The robot toy's face is a dark, glossy mask, joined to both ears by a thin dark line. Two lamps behind it make the eyes, which should be invisible when off.
Measured in mm from the head's middle, X left, Y up, Z forward:
- The head is an ellipsoid with half axes of 56, 46.5 and 41. The recess for this part will be 0.7 deep.
- Eye holes of 9 in the shell at (±19.5, −1).
- Slots of 3.8 × 1.3 through the shell at (±30, 2), ending inside at Z 30, and at (0, 2), ending at Z 37.4.
- Ear rings, 38 across, lie about the X axis; keep 0.15 off them.
- A mouth panel begins at Y −28.
- 100,000 a year; it must not come off under a 90 N pull.

Smoked PC does both jobs: it looks black while the lamps are off, and lets their light through. The part is injection moulded, with polish on both faces.

The mask and the ear lines are one piece, so there is no joint to line up. The mask covers both eyes and is notched at the nose. It stands 1.3 mm proud of the head; the strips, 4.5 mm wide, stand only 0.75 mm proud, which sets the mask off from them. All of it lies 0.6 mm deep in the recess, with 0.1 mm left below, and the strips are cut to the ears' round outline.

Three blades of 3.6 × 1.1 mm go through the slots and are melted over inside. Under 90 N straight out they see 90 / (3 × 3.96) = 7.6 MPa. A pull at the mask's lower edge is worse: all three blades stand at Y 2, and it prises the mask from Y −18 over its upper corners at Y 11. That puts 90 × 29 / 9 = 290 N on the blades. If two of them take it all, they see 290 / (2 × 3.96) = 37 MPa, and their heads 145 / (9.4 × 0.7) = 22 MPa in shear. PC yields at about 60 MPa, and at about 35 MPa in shear, so they hold.

The model, in CadQuery:

```python
"""Visor."""

import math
import cadquery as cq

BOSS_DRAFT = 0.6
GAP = 0.15
FAR = 50  # past every wall
STAKE = (3.6, 1.1)
STAKE_HEAD = (4.6, 2.8)
STAKE_HEAD_H = 0.7
HEAD_AXES = (56, 46.5, 41)
TRIM_SINK, TRIM_PROUD, MASK_PROUD = 0.7, 0.75, 1.3
STRAP_END, STRAP_Y = 49.5, (0, -4.5)
VISOR = [(17, 8.5, 60), (34, 12, 5), (36, STRAP_Y[0]), *((STRAP_END, y) for y in STRAP_Y), (36.5, STRAP_Y[1]), (38, -10, 2), (17.5, -20, 15), (3, -11, 6)]
VISOR_PEGS = [((30, 2), 30), ((0, 2), 37.4), ((-30, 2), 30)]  # place and seat
EAR_R = 19


def tan(angle):
    return math.tan(math.radians(angle))


def both_sides(corners):
    """An outline that is symmetric about Y, from its half on +X."""
    return [*corners, *((-x, *rest) for x, *rest in reversed(corners) if x)]


def prism(corners):
    """An upright prism through corners (x, y) or (x, y, radius)."""
    solid = cq.Workplane("XY").polyline([corner[:2] for corner in corners]).close().extrude(FAR)
    for x, y, *radius in corners:
        if radius:
            solid = solid.edges(cq.selectors.NearestToPointSelector((x, y, FAR / 2))).fillet(radius[0])
    return solid


def dome(a, b, c):
    """Half an ellipsoid with these half axes, its poles on X cut off."""
    x, y = math.cos(math.radians(6)), math.sin(math.radians(6))
    ball = (
        cq.Workplane("XY")
        .moveTo(x, 0)
        .lineTo(x, y)
        .threePointArc((0, 1), (-x, y))
        .lineTo(-x, 0)
        .close()
        .revolve(200, (0, 0, 0), (1, 0, 0))
        .rotate((0, 0, 0), (1, 0, 0), -10)
    )
    scale = cq.Matrix([[a, 0, 0, 0], [0, b, 0, 0], [0, 0, c, 0], [0, 0, 0, 1]])
    half = cq.Workplane("XY").box(1.98 * a, 3 * b, 2 * c, centered=(True, True, False))
    return cq.Workplane(obj=ball.val().transformGeometry(scale)).intersect(half)


def patch(skin, corners):
    """What lies of a body within an outline."""
    return prism(corners).intersect(skin)


def blade(at, seat, foot):
    """A blade from its foot up, which has its size at the seat and widens upward by the draft."""
    low, high = ([size + 2 * (z - seat) * tan(BOSS_DRAFT) for size in STAKE] for z in (foot, FAR))
    return (
        cq.Workplane("XY", origin=(*at, foot))
        .rect(*low)
        .workplane(offset=FAR - foot)
        .rect(*high)
        .loft(ruled=True)
    )


def stake(at, seat, staked):
    """A blade of the trim: through the shell to its seat, and melted to a head there; as moulded, it is longer by that head's volume."""
    if staked:
        head = cq.Workplane("XY", origin=(*at, seat)).rect(*STAKE_HEAD).extrude(-STAKE_HEAD_H)
        return blade(at, seat, seat).union(head)
    long = STAKE_HEAD_H * math.prod(STAKE_HEAD) / math.prod(STAKE)
    return blade(at, seat, seat - long)


def trim(top, under, corners, pegs, staked):
    """A panel between two skins, with its pegs."""
    for at, seat in pegs:
        under = under.cut(stake(at, seat, staked))
    return patch(top, corners).cut(under)


def head_skin(grow):
    return dome(*(half + grow for half in HEAD_AXES))


def ear_hole():
    return cq.Workplane("YZ", origin=(-2 * FAR, 0, 0)).circle(EAR_R + GAP).extrude(4 * FAR)


staked = True  # as fitted, with the heads melted; False gives the part as moulded, whose straight blades pass through the slots

visor = trim(head_skin(TRIM_PROUD), head_skin(0.1 - TRIM_SINK), both_sides(VISOR), VISOR_PEGS, staked)

# the mask stands proud of the temple strips
mask = patch(head_skin(MASK_PROUD), both_sides([corner for corner in VISOR if corner[0] < STRAP_END])).cut(head_skin(0))

result = visor.union(mask).cut(ear_hole())
```
